This panel closes the filter opening in the front of a floor scrubbing robot. Cleaners take it off by hand, without tools, and it must find its own place again.

Heights are from the floor, widths from the middle plane, depths forward from the cover's ledge.
- Opening at the ledge: 201 mm wide at height 612, 295 wide at 200, open below, top corners of 16 mm radius.
- The ledge has 14.6 mm holes at ±126, height 270, and ±94.6, height 545. Flat steel lies 3 mm behind its face.
- The body's surface is 53 mm forward at height 300 and 39 at 600. Stay 12 mm behind it, except at the sensors.
- A camera looks out at the middle, depth 7, height 572, 35° downward, through a 70 × 20 window.
- Two pairs of 16 mm ultrasonic sensors in 20 mm sleeves face straight ahead at ±67, height 418, depth 42, 26 mm apart in each pair.

Expect splashes and detergent. We need 3,000 a year.

Tool-free removal and self-location settle the back of the panel. Four pegs, 13.6 mm at their ends, enter the 14.6 mm ledge holes, and the half millimetre all round takes up moulding scatter. Each peg's end has a seat for a 10 × 3 magnet, which holds on the steel behind the ledge. There is no catch to break.

The panel is injection moulded in white ABS with a 3 mm wall. A solid peg of nearly 14 mm would leave a sink mark on the visible face, so the pegs are hollow. With a bore of 8 mm, which would seat the magnet all round, their tubes would be 3 mm thick at the root, as thick as the panel, and would still show as sunken rings. So the tubes are 1.8 mm thick there, 60% of the wall. Their bore is 10.6 mm at the root and opens to 11.2 mm at the peg's end, too wide to hold the magnet. Three ribs in it, 1.5 mm thick at the root, are cut back to 10.1 mm across over the last 3 mm: they centre the magnet, and it rests on their steps. These give glue only 3 mm² to hold by, so a thick epoxy also fills the 0.6 mm gap round the magnet. The window and all holes run along the mould's pull, so no slides are needed. The gate is on the lower edge.

The window sits in a scoop that opens downward, so the wall doesn't block a view of 35° down. Along the scoop's lower rim the wall thins to 1.8 mm; nothing loads it there. The sensors face straight ahead while the surface curves, so each pair gets a flat raised pad. Its two 21 mm holes clear the sleeves.

The part in CadQuery (millimetres):

```python
"""Front panel. The front is -y, and the ledge's face lies at y = -280; z is the height over the floor."""

import math
import cadquery as cq

SIDES = (1, -1)
BODY_ROWS = [(150, 290, 327, 322, 2.8, 3.0), (300, 298, 333, 332, 2.8, 2.9), (450, 299, 331, 335, 2.8, 2.7), (600, 294, 319, 330, 2.75, 2.45),
             (750, 282, 299, 318, 2.7, 2.3), (900, 263, 272, 298, 2.6, 2.3), (1050, 238, 238, 270, 2.5, 2.3), (1200, 207, 197, 234, 2.4, 2.3)]
BODY_LEAN = 0.022  # slope by which the body's sides draw in toward front and rear
WALL = 3.0
HEM_Z = 200  # lower edge of the panel
RECESS_DEPTH, PANEL_TOP, PANEL_HALF, PANEL_FLARE, PANEL_CORNER = 12, 612, 100, math.tan(math.radians(6.5)), 16
PANEL_BLEND = 3
LEDGE_Y = -280
LEDGE_W = 26
WINDOW = (70, 20)
LOWER_PITCH = 35
SONAR_X = 67
SONAR_Y = -322
SONAR_Z = 418
SONAR_PITCH = 26
SONAR_D = 16


def aimed(point, pitch):
    """Place of a sensor that looks forward along its z, turned down by pitch."""
    return cq.Location(point, (1, 0, 0), 90 + pitch)


def oval(half, front, rear, front_full, rear_full, lean=0, count=32):
    """Points round a plan outline; a fullness of 2 is an ellipse."""
    points = []
    for k in range(count):
        c, s = -math.cos(math.tau * k / count), -math.sin(math.tau * k / count)
        full, deep = (front_full, front) if s < 0 else (rear_full, rear)
        r = (abs(c) ** full + abs(s) ** full) ** (-1 / full)
        points.append(((half - lean * abs(deep * r * s)) * r * c, deep * r * s))
    return points


def panel_half(z):
    return PANEL_HALF + (PANEL_TOP - z) * PANEL_FLARE


LOWER_EYE = aimed((0, -287, 572), LOWER_PITCH)
FRONT_SONARS = [aimed((s * SONAR_X, SONAR_Y, SONAR_Z), 0) for s in SIDES]
PANEL_PEGS = [cq.Location(cq.Plane((s * (panel_half(z) - LEDGE_W / 2), LEDGE_Y + WALL, z), (0, 0, -1), (0, -1, 0)))
              for s in SIDES for z in (270, 545)]


def taper(d, start, end, draft=1.0):
    """A drafted pin: d across at start along z, growing toward end."""
    grown = d / 2 + abs(end - start) * math.tan(math.radians(draft))
    return cq.Solid.makeCone(d / 2, grown, abs(end - start), cq.Vector(0, 0, start), cq.Vector(0, 0, end - start))


def ring(points):
    edge = cq.Edge.makeSpline([cq.Vector(*p) for p in points], periodic=True, parameters=list(range(len(points) + 1)))
    return cq.Wire.assembleEdges([edge])


def rounded(long, wide, corner=None):
    """Outline of a rounded rectangle; without a corner, very nearly a slot."""
    face = cq.Face.makeFromWires(cq.Workplane().rect(long, wide).val())
    return face.fillet2D(corner or wide / 2 - 0.5, face.Vertices()).outerWire()


def funnel(floor, floor_size, mouth, mouth_size, wall=0.0):
    """The room of a scoop from its floor to its mouth, grown by wall."""
    def grow(size, by):
        return rounded(size[0] + 2 * by, size[1] + 2 * by, size[2] + by)

    return cq.Solid.makeLoft([grow(floor_size, 0.6 * wall).moved(floor * cq.Location((0, 0, -wall))),
                              grow(mouth_size, 1.25 * wall).moved(mouth)], True)


def mound(place, size, deep, flare, wall=0.0):
    """A flat pad at the place, with flanks that spread behind it, shrunk by wall."""
    long, wide, corner = size[0] - 1.6 * wall, size[1] - 1.6 * wall, size[2] - 0.8 * wall
    return cq.Solid.makeLoft([rounded(long, wide, corner).moved(place * cq.Location((0, 0, -wall))),
                              rounded(long + 2 * flare, wide + 2 * flare, corner + flare).moved(place * cq.Location((0, 0, -wall - deep)))], True)


def skin(inset):
    return cq.Solid.makeLoft([ring([(x, y, z) for x, y in oval(half - inset, front - inset, rear - inset, *full, lean=BODY_LEAN)])
                              for z, half, front, rear, *full in BODY_ROWS])


def panel_prism():
    corners = [(s * panel_half(z), z) for s, z in ((1, HEM_Z), (1, PANEL_TOP), (-1, PANEL_TOP), (-1, HEM_Z))]
    return (cq.Workplane("XZ", origin=(0, -400, 0)).polyline(corners).close().extrude(-180)
            .edges("|Y and >Z").fillet(PANEL_CORNER))


def blend(body, radius):
    """Rounds the rims of the scoops, troughs and pads that lie within the skin."""
    broadest = max(body.faces().vals(), key=lambda face: face.Area())
    return body.newObject([edge for rim in broadest.innerWires() for edge in rim.Edges()]).fillet(radius)


def window_cut(eye, size):
    """A window's opening, along the mould's pull."""
    outline = rounded(*size).moved(cq.Location((0, -2, 0)) * eye)
    return cq.Solid.extrudeLinear(outline, [], cq.Vector(0, 9, 0))


def panel_body(wall):
    scoop = funnel(LOWER_EYE, (84, 28, 12), aimed((0, -317, 538), -5), (130, 112, 24), wall)
    body = cq.Workplane(obj=skin(RECESS_DEPTH + wall)).cut(scoop)
    for p in FRONT_SONARS:
        body = body.union(mound(p, (58, 32, 15), 10, 8, wall))
    return body if wall else blend(body, PANEL_BLEND)


sonar_holes = (
    cq.Workplane("XZ", origin=(0, SONAR_Y + WALL + 1, SONAR_Z))
    .pushPoints([(s * SONAR_X + t * SONAR_PITCH / 2, 0) for s in SIDES for t in SIDES])
    .circle((SONAR_D + 5) / 2)
    .extrude(WALL + 2)
)

panel = (
    panel_body(0)
    .intersect(panel_prism())
    .cut(panel_body(WALL))
    .cut(window_cut(LOWER_EYE, WINDOW))
    .cut(sonar_holes)
)

# hollow pegs, 1.8 thick at the root against sink marks, with three ribs inside
rib = cq.Workplane(origin=(5, 0, -2)).rect(2, 1).workplane(offset=42).rect(2.8, 1.8).loft(ruled=True)
core = cq.Workplane(obj=taper(9.9, 61, -1, 0.6))
for a in (60, 180, 300):
    core = core.cut(rib.rotate((0, 0, 0), (0, 0, 1), a))
seat = cq.Workplane(origin=(0, 0, -1)).circle(10.1 / 2).extrude(4)  # seat of the magnet, cut into the ribs
peg = cq.Workplane(obj=taper(13.6, 0, 60, 0.6)).cut(core).cut(seat)

peg_limit = skin(RECESS_DEPTH + WALL - 1)
for place in PANEL_PEGS:
    panel = panel.union(cq.Workplane(obj=peg.val().moved(place)).intersect(peg_limit))

result = panel
```
